A robot's plastic skirt is in a front and a rear half, which meet at the side beside the drive wheel. One bracket on each side holds both halves to the chassis.

- Datum: floor, the robot's centreline and the skirt's seam.
- The chassis plate's top is 74 mm up. Beside the seam it is a strip from 221 to 243 mm off the centreline. Two M4 threads lie 231 mm out, 9 mm either side of the seam.
- The wheel comes out through the opening inside 221 mm, which must stay free.
- The skirt's inner face is flat and leans 5 degrees, top inward. It is 270 mm out at a height of 50 mm. There it has two 4.5 mm holes, 9 mm either side of the seam, for M4 screws from outside.
- Load: a 100 N kick at the holes.
- Wet floors; 400 a year.

From the chassis strip the bracket must reach outward past the plate's edge and then down behind the skirt. One piece of 3 mm steel with a single bend does it. The bend stops 5 degrees short of square, so the leg lies flat on the leaning skirt.

The foot starts 222 mm out, a millimetre clear of the wheel's opening. It has 4.5 mm holes for the chassis screws. The leg is tapped M4, because nobody can hold a nut behind a closed skirt. I tap it after bending to keep the threads in line.

A width of 36 mm leaves 9 mm beyond each hole's centre. A kick of 100 N acts about 25 mm below the bend: 2,500 / 54 = 46 MPa. The foot then levers on the chassis edge, 12 mm from the screws, which puts about 105 N on each. Zinc plating is for the wet floor.

The model, in build123d:

```python
"""Skirt bracket. Its foot lies on the chassis; its leg lies behind the skirt's seam."""

import math
from build123d import *

WALL = 3
CHEEK_X, CHEEK_Z, CHEEK_DRAFT, CHEEK_SCREWS = 273, 50, 5, 18  # flat on each arch for the skirt's screws
BRACKET_X, BRACKET_W, BRACKET_T, BRACKET_EDGE = 231, 36, 3, 9
CHASSIS_Z, CHASSIS_T = 70, 4
CLEAR = {3: 3.4, 4: 4.5, 5: 5.5, 6: 6.6, 8: 8.4}  # clearance holes
SIDES = (1, -1)


def sin(angle):
    return math.sin(math.radians(angle))


def cos(angle):
    return math.cos(math.radians(angle))


def spots(points, z=0, frame=Location(), down=False):
    return [frame * Pos(x, y, z) * Rot(180 * down, 0, 0) for x, y in points]


def across(x, y, z):
    """A frame whose z points along +x, with its x along +y."""
    return Plane((x, y, z), (0, 1, 0), (1, 0, 0)).location


CHASSIS_TOP = CHASSIS_Z + CHASSIS_T
CHEEK = Pos(CHEEK_X, 0, CHEEK_Z) * Rot(0, -CHEEK_DRAFT, 0) * across(0, 0, 0)
CHEEK_HOLES = [(side * CHEEK_SCREWS / 2, 0) for side in SIDES]


def profile(points, plane=Plane.XZ, rounds=()):
    """A polygon; rounds lists (index of a corner, radius)."""
    with BuildSketch(plane) as sketch:
        Polygon(*points, align=None)
        for index, radius in rounds:
            fillet(sketch.vertices().sort_by_distance(Vector(points[index]))[0], radius)
    return sketch.sketch


heel, top = BRACKET_X - BRACKET_EDGE, CHASSIS_TOP + BRACKET_T
outer, inner = (CHEEK_X - (depth + (z - CHEEK_Z) * sin(CHEEK_DRAFT)) / cos(CHEEK_DRAFT) for depth, z in ((WALL, top), (WALL + BRACKET_T, CHASSIS_TOP)))
tips = [(CHEEK * Pos(0, -BRACKET_EDGE, -depth)).position for depth in (WALL + BRACKET_T, WALL)]
section = [(heel, CHASSIS_TOP), (inner, CHASSIS_TOP), *[(tip.X, tip.Z) for tip in tips], (outer, top), (heel, top)]
with BuildPart() as bracket:
    extrude(profile(section, rounds=[(1, BRACKET_T), (4, 2 * BRACKET_T)]), BRACKET_W / 2, both=True)
    with Locations(*[(BRACKET_X, y, top) for y, _ in CHEEK_HOLES]):
        Hole(CLEAR[4] / 2, BRACKET_T)
    with Locations(*spots(CHEEK_HOLES, -WALL, CHEEK)):
        Hole(2, BRACKET_T)

result = bracket.part
```
